- Encloses one cheek of a robot's forearm. Both cheeks have the same outline and threads, so 600 a year are needed.
- Datum: the wrist axis and the cheek's flat outer face; x runs toward the elbow.
- Outline: 53 mm radius round the axis, then a strip 90 mm wide up to x = 197. Beyond x = 153 the cheek slopes inward at 34°, and this slope falls off by 1° to each side of the centre line.
- M3 threads on the face at x = -46.5 on the centre line, and at x = 90, 39 mm to each side. Two more at x = 188, 38 mm to each side, 26 mm below the face, at the bottom of flat pockets 10 mm across.
- On one cheek two belt pulleys, 25 mm across, stand 13 mm out of the face at x = 0 and x = 114, with a belt between them. The other is flat.
- Mist, dust, the odd spark and knocks from handling. It carries no load.

One cover for both cheeks needs only one mould, so I make it symmetrical about its long centre line and give it room for the belt on either side. At 600 a year a simple ABS mould pays, and it forms the belt's housing, bosses and counterbores in one shot.

The plate is 4 mm thick and keeps within 0.3 mm of the cheek's outline, up to x = 194. Over the pulleys it rises to 20 mm, with a round at the wrist and a strip toward the elbow. The inside there is 16.5 mm high, 3.5 mm above the pulleys. The rise has sloping sides, which release from the mould.

Beyond x = 153 the cover follows the cheek down at 34°. Two bosses inside this tail reach the low threads, and their screws sit in deep counterbores. The other three heads are sunk 2 mm.

A bead of liquid gasket under the whole rim keeps out mist and dust. Under the tail it also fills the gap to the cheek, which is 0.4 mm on the centre line and 1.2 mm at the edges.

The model, in build123d:

```python
"""Side cover."""

from functools import cache
from math import dist, radians, tan
from build123d import *

FOREARM = 340
DRAFT = 1  # degrees, on the rim, so that it leaves the mould
CLEAR = {3: 3.4, 4: 4.5, 5: 5.5, 6: 6.6, 8: 9}
SINK = {3: 6, 4: 8, 5: 10, 6: 11, 8: 15}
FORK_ROOT = -143
FORK_HIGH = 45
FORK_HALF = 78
FORK_R = 53
FORK_NECK = 25
TAPER_X = -187
TAPER = 34
RISE_BLEND = 4
COVER_T, COVER_END, COVER_TOP, COVER_SINK = 4, -146, 20, 2
RISE_BASE, RISE_TOP = (40, 26), (30, 18)  # radius at the wrist, half width of the strip
COVER_SCREWS = [(-386.5, 0), (-250, -39), (-250, 39)]
TAIL_SCREW_X, TAIL_SCREW_Z, TAIL_SEAT, TAIL_BOSS = -152, 38, 52, 4.5


def broken(profile):
    """A profile's points; a corner given as (r, z, c) is chamfered by c."""
    points = []
    for k, (r, z, *c) in enumerate(profile):
        for other in (profile[k - 1], profile[(k + 1) % len(profile)]) if c else ():
            f = c[0] / dist((r, z), other[:2])
            points.append((r + (other[0] - r) * f, z + (other[1] - z) * f))
        points += [] if c else [(r, z)]
    return points


def outline(points, blend=0):
    with BuildSketch() as shape:
        with BuildLine():
            Polyline(*points, close=True)
        make_face()
        if blend:
            fillet(shape.vertices(), blend)
    return shape.sketch


def turned(profile, blend=0):
    with BuildPart() as solid:
        with BuildSketch(Plane.XZ) as section:
            add(outline(broken(profile)))
            if blend:
                fillet([v for v in section.vertices() if v.X > 0.1], blend)
        revolve(axis=Axis.Z)
    return solid.part


def prism(shape, plane, start, end):
    with BuildPart() as solid:
        with BuildSketch(plane.offset(start)):
            add(shape)
        extrude(amount=end - start, dir=plane.z_dir)
    return solid.part


def box(x0, x1, y0, y1, z0, z1):
    return Solid.make_box(x1 - x0, y1 - y0, z1 - z0, Plane((x0, y0, z0)))


def put(shape, *places, mode=Mode.ADD):
    with Locations(*places or [Pos()]):
        add(shape, mode=mode)


def cut(shape, *places):
    put(shape, *places, mode=Mode.SUBTRACT)


COVER_SPOTS = [Pos(x + FOREARM, z) for x, z in COVER_SCREWS]
TAIL_SPOTS = [Pos(TAIL_SCREW_X + FOREARM, s * TAIL_SCREW_Z, TAIL_SEAT - FORK_HALF) for s in (-1, 1)]


def keyhole(r, half, end, neck):
    """A circle about the wrist axis with a strip toward the elbow."""
    with BuildSketch() as shape:
        Circle(r)
        Rectangle(end, 2 * half, align=(Align.MIN, Align.CENTER))
        fillet([v for v in shape.vertices() if 0 < v.X < r and abs(v.Y) > 1], neck)
    return shape.sketch


def cover_rise(inset):
    """The raised round and strip over the pulleys and the belt."""
    end = FOREARM + FORK_ROOT
    with BuildPart() as rise:
        for (r, half), z in ((RISE_BASE, COVER_T - 1.2 * inset), (RISE_TOP, COVER_TOP - inset)):
            with BuildSketch(Plane.XY.offset(z)):
                add(keyhole(r - inset * 0.5, half - inset * 0.5, end, 14))
        loft(ruled=True)
        fillet(rise.faces().sort_by(Axis.Z)[-1].edges().sort_by(Axis.X)[:-1], 6 - inset)
    return rise.part


def under_slope(rise):
    slope, knee = tan(radians(TAPER)), TAPER_X + FOREARM
    return prism(outline([(0, rise + knee * slope), (FOREARM, rise - (FOREARM - knee) * slope), (FOREARM, -FOREARM), (-FOREARM, -FOREARM), (-FOREARM, rise + knee * slope)]), Plane.XZ, -FORK_HALF, FORK_HALF)


@cache
def cover_underside():
    """What the mould's core fills."""
    with BuildPart() as under:
        put(cover_rise(COVER_T - 0.5))
        put(box(-FOREARM, FOREARM, -FORK_HALF, FORK_HALF, -FOREARM, 0))
        put(under_slope(0.5), mode=Mode.INTERSECT)
    return under.part


@cache
def cover_skin():
    deep = FORK_HALF - TAIL_SEAT + 8
    with BuildPart() as skin:
        with BuildSketch(Plane.XY.offset(-deep)):
            add(keyhole(FORK_R + 0.4, FORK_HIGH + 0.4, FOREARM + COVER_END + 0.4, FORK_NECK))
        extrude(amount=deep + COVER_T, taper=DRAFT)
        put(cover_rise(0))
        put(under_slope(COVER_T + 1.2), mode=Mode.INTERSECT)
        level = skin.edges().filter_by_position(Axis.Z, COVER_T - 0.1, COVER_T + 0.1).filter_by_position(Axis.X, -FORK_R, TAPER_X + FOREARM - 5)
        fillet([e for e in level if e.bounding_box().max.Y < RISE_BASE[0] + 1 and e.bounding_box().min.Y > -RISE_BASE[0] - 1], RISE_BLEND)
    return skin.part


COVER_GRIP = COVER_T - COVER_SINK
TAIL_GRIP = 4


def cover_holes():
    """Counterbores and holes, as the cavity's pins form them."""
    with BuildPart() as pins:
        for spots, grip in ((COVER_SPOTS, COVER_GRIP), (TAIL_SPOTS, TAIL_GRIP)):
            put(turned([(0, 0), (CLEAR[3] / 2, 0), (CLEAR[3] / 2, grip), (SINK[3] / 2, grip), (SINK[3] / 2 + 0.2, grip + 10), (0, grip + 10)]), *spots)
    return pins.part


def tail_boss():
    return turned([(0, 0), (TAIL_BOSS - 0.2, 0), (TAIL_BOSS, 8), (0, 8)])


with BuildPart() as cover:
    put(cover_skin())
    cut(cover_underside().cut(*[spot * tail_boss() for spot in TAIL_SPOTS]))
    cut(cover_holes())

result = cover.part
```
